In a submarine's fin actuator, a small motor shaft needs support at its far end, next to the control board. Eight of these supports are needed a year.
- Aluminium motor housing: an 88 mm bore with a flat shoulder, taken as datum, and four M3 threads on a 79 mm circle at 45 degrees.
- Bearing: 17 x 26 x 5 mm on the motor's axis, its inner face level with the datum.
- The motor's windings end 4 mm below the datum, and their 4 mm lead must pass at 30 mm from the axis.
- The control board stands on spacers under the same M3 screws, its underside 12 mm above the datum.
- A 6 mm magnet on the axis, from 7 to 10 mm above the datum, must stay free.
- About 500 rpm, light load, in oil.

The job is to centre a bearing, so this is a turned disc of 6061-T6, the usual match for an aluminium housing in warm or cold oil. Its rim is 87.97 mm, a close slide in the 88 mm bore, and lies flat on the shoulder.

The bearing seat is 25.99 mm, a light press on the outer ring. It is 5.2 mm deep for a 5 mm bearing, so the ring isn't squeezed endways when the plate is screwed down. Above it a 2.8 mm thick lip with a 23.5 mm hole stops the outer ring and leaves the magnet free.

At 8 mm thick, the plate stops 4 mm below the board, room for short spacers. Four M3 clearance holes let the same screws hold both. A 9 mm hole passes the motor's lead without rubbing it.

The model, in CadQuery:

```python
"""Bearing plate. The housing's shoulder, the datum, is at z = 63; z runs toward the control board."""

import cadquery as cq

ROTOR_BEARING, ROTOR_BEARING_Z, ROTOR_SHOULDERS = (17, 26, 5), (24, 63), (9.7, 11.75)  # 6803; where the motor's two bearings start, this plate's at 63; radii of the shaft's shoulders and of the hole in this plate's lip
SEAT_GRIP = 0.01
BEARING_PLATE_D = 88
BEARING_PLATE_TOP = 71
DRIVE_CIRCLE = 79
THREAD = {3: (0.5, 3.4, 5.5), 4: (0.7, 4.5, 7), 5: (0.8, 5.5, 8.5), 6: (1, 6.6, 10), 8: (1.25, 9, 13), 10: (1.5, 11, 16), 12: (1.75, 13.5, 18), 16: (2, 17.5, 24), 24: (3, 26, 36)}

seat, face = (ROTOR_BEARING[1] - SEAT_GRIP) / 2, ROTOR_BEARING_Z[1]
floor, shoulder = face + ROTOR_BEARING[2] + 0.2, ROTOR_SHOULDERS[1]
rim = BEARING_PLATE_D / 2 - 0.015

plate = (
    cq.Workplane("XZ")
    .polyline([(seat, face), (rim, face), (rim, BEARING_PLATE_TOP), (shoulder, BEARING_PLATE_TOP), (shoulder, floor), (seat, floor)])
    .close()
    .revolve(360, (0, 0), (0, 1))
)
plate = plate.edges(cq.selectors.RadiusNthSelector(0)).edges("<Z").chamfer(0.3)  # the lip, at the bearing
plate = plate.faces("<Z or >Z").edges().chamfer(0.5)

plate = (
    plate.faces(">Z").workplane(origin=(0, 0, BEARING_PLATE_TOP))
    .polarArray(DRIVE_CIRCLE / 2, 45, 360, 4)
    .hole(THREAD[3][1])
)
plate = (
    plate.faces(">Z").workplane(origin=(0, 0, BEARING_PLATE_TOP))
    .pushPoints([(30, 0)])
    .hole(9)  # the motor's leads
)

result = plate
```
